Under a refrigerator door of 20 kg we need a part that holds the lower hinge bearing and stops the door at 120°. Yearly quantity: 2,000.

Datums are the hinge axis and the door's underside. The bearing is an acetal bush, 18.09 mm across, for a press fit. Its flange, 2 mm thick, lies below the part, and the flange's lower face must end 8 mm under the door. The fixed stop is a screw head, 10 mm across. With the door shut it stands 24 mm to the left of the axis, and it reaches up to 1.9 mm below the door. The gasket sets the shut position, so leave about 5° free beyond it.

The door's plastic end takes 4.2 mm screws 130 and 200 mm to the left of the axis. The door's side is 22 mm to the right. A fixed hinge part stands 39 mm behind the axis.

Loads are 196 N upward from the bearing, and 20 N at the grip, 670 mm out, against the stop: 13.4 N m. Rinse water may drip on it.

The plate must turn a hard push at the stop into a gentle one on the door's plastic end. It is flat, laser cut from 6 mm S355 and zinc plated, with the bush's 18 mm hole reamed for the press fit.

An arc slot, 10.5 mm wide at 24 mm radius, runs over the screw head. Its round end meets the head at 120°; the other end leaves 6° beyond shut, so the gasket decides there. The head reaches 4.1 mm into the plate.

At the stop the head pushes with 13,400 N mm / 24 mm = 560 N. A tail 22 mm wide leads the twist to screws 130 and 200 mm away, where the far one sees at most 13,400 / 200 = 67 N.

The weakest place is the neck of about 8 mm between slot and tail. If it carried everything, it would see 13,400 / (6 × 8² / 6) = 210 MPa, hence S355.

The disc's 35.5 mm radius passes the fixed hinge part with 3.5 mm to spare, and its right edge is cut level with the door's side.

CAD program (OpenSCAD, mm):

```openscad
// Stop plate, as it lies under the shut door: hinge axis at x = y = 0, y to the back.
// z = 0 is its lower face; the door's underside is at z = 6.

$fn = 192;

WIDTH = 697;
X = WIDTH / 2;
CLEAR = 5;
DOOR_STOP = 120;
PIVOT = [326.5, -43];
BUSH_D = 18;
STOP_R = 24;
STOP_T = 6;
STOP_SCREWS = [[-130, 0], [-200, 0]];
FILLET = 3;
eps = 0.01;

module holes(places, d, reach = 12) {
    for (p = places)
        translate(p) cylinder(d = d, h = 2 * reach, center = true);
}

// Slot of width w along an arc about the origin
module slot_arc(r, start, sweep, w) {
    steps = 80;
    angles = [for (i = [0:steps]) start + sweep * i / steps];
    polygon(concat(
        [for (a = angles) (r + w / 2) * [cos(a), sin(a)]],
        [for (i = [steps:-1:0]) (r - w / 2) * [cos(angles[i]), sin(angles[i])]]
    ));
    for (a = [start, start + sweep])
        rotate(a) translate([r, 0]) circle(d = w);
}

module outline() {
    intersection() {
        circle(STOP_R + 11.5);
        translate([X - PIVOT[0] - 80, -18]) square(80);
    }
    arm = 10 - STOP_SCREWS[1][0];
    translate([-arm, -11]) square([arm, 22]);
}

module plan() {
    difference() {
        // Round the inner corners, then the outer ones
        offset(r = FILLET) offset(delta = -FILLET)
            offset(r = -FILLET) offset(delta = FILLET)
                outline();
        slot_arc(STOP_R, 180 - DOOR_STOP + 0.6, DOOR_STOP + 5, 10.5);
    }
}

difference() {
    linear_extrude(STOP_T) plan();
    holes([[0, 0]], BUSH_D);
    holes(STOP_SCREWS, CLEAR);
}
```
